Boards up to 600 mm wide, 15 mm thick and 4 kg stand on this part of an indoor wooden easel, which must support at least 500 mm of their lower edge and keep it from sliding off forwards. It lies level across the fronts of two legs that lean back 11 degrees and are 276 mm apart, centre to centre, at its lowest setting. There it rests on two stops that reach 18 mm forward from the legs' faces. Anywhere higher, only a clamp holds it: one 4.83 mm carriage bolt midway between the legs, pulling it back with up to 900 N. The bolt's head is 11.5 mm across and its neck 4.83 mm square and 2.8 mm long; the nut behind is turned with one hand. The yearly need is 20,000.

A trough along the top does the holding: 24 mm wide and 5 mm deep, with a 6 mm lip on each side, so a 15 mm board drops in easily and cannot slide forward. Rounded corners in the trough suit the moulder that runs the whole section in oak, 36 mm deep and 22 mm high. Crosscut to 565 mm, it leaves the widest board overhanging by 17.5 mm at each end.

The bolt bends the ledge like a beam between the legs. Half of 900 N at 138 mm is 62,100 N mm. At the bolt hole, ignoring the lips, 12 mm of height and 36 mm of depth give 2,590 mm³, so 24 MPa, which oak carries easily.

The 5 mm hole runs at mid-height and leaves 3.5 mm of wood under the trough. A 4.9 mm square socket punched in the front face grips the neck, so the bolt stays still while the nut turns.

CAD program (CadQuery, mm):

```python
"""Ledge."""

import cadquery as cq

EASE_R = 1
HOLE_D = 5  # for a carriage bolt's shank
SOCKET, SOCKET_DEPTH = 4.9, 3.2  # punched square for its neck, which bears on all four flats
LEDGE_L = 565
LEDGE_H = 22
LEDGE_D = 36
LIP_W = 6  # each side of the trough that holds a board's edge
TROUGH_DEPTH = 5
TROUGH_R = 2.3
STRIP_R = 2  # long outer edges

trough = (
    cq.Workplane("XY", origin=(0, 0, LEDGE_H / 2))
    .box(LEDGE_L, LEDGE_D - 2 * LIP_W, 2 * TROUGH_DEPTH)
    .edges("|X")
    .fillet(TROUGH_R)
)

ledge = (
    cq.Workplane("XY")
    .box(LEDGE_L, LEDGE_D, LEDGE_H)
    .edges("|X")
    .fillet(STRIP_R)
    .cut(trough)
)
ledge = (
    ledge.edges("|X")
    .edges(">Z")
    .filter(lambda e: abs(e.Center().y) < LEDGE_D / 2 - LIP_W + 0.1)
    .fillet(EASE_R)
)

hole = cq.Workplane("XZ").circle(HOLE_D / 2).extrude(LEDGE_D, both=True)
socket = (
    cq.Workplane("XZ", origin=(0, -LEDGE_D / 2, 0))
    .rect(SOCKET, SOCKET)
    .extrude(-SOCKET_DEPTH)
)

result = ledge.cut(hole).cut(socket)
```
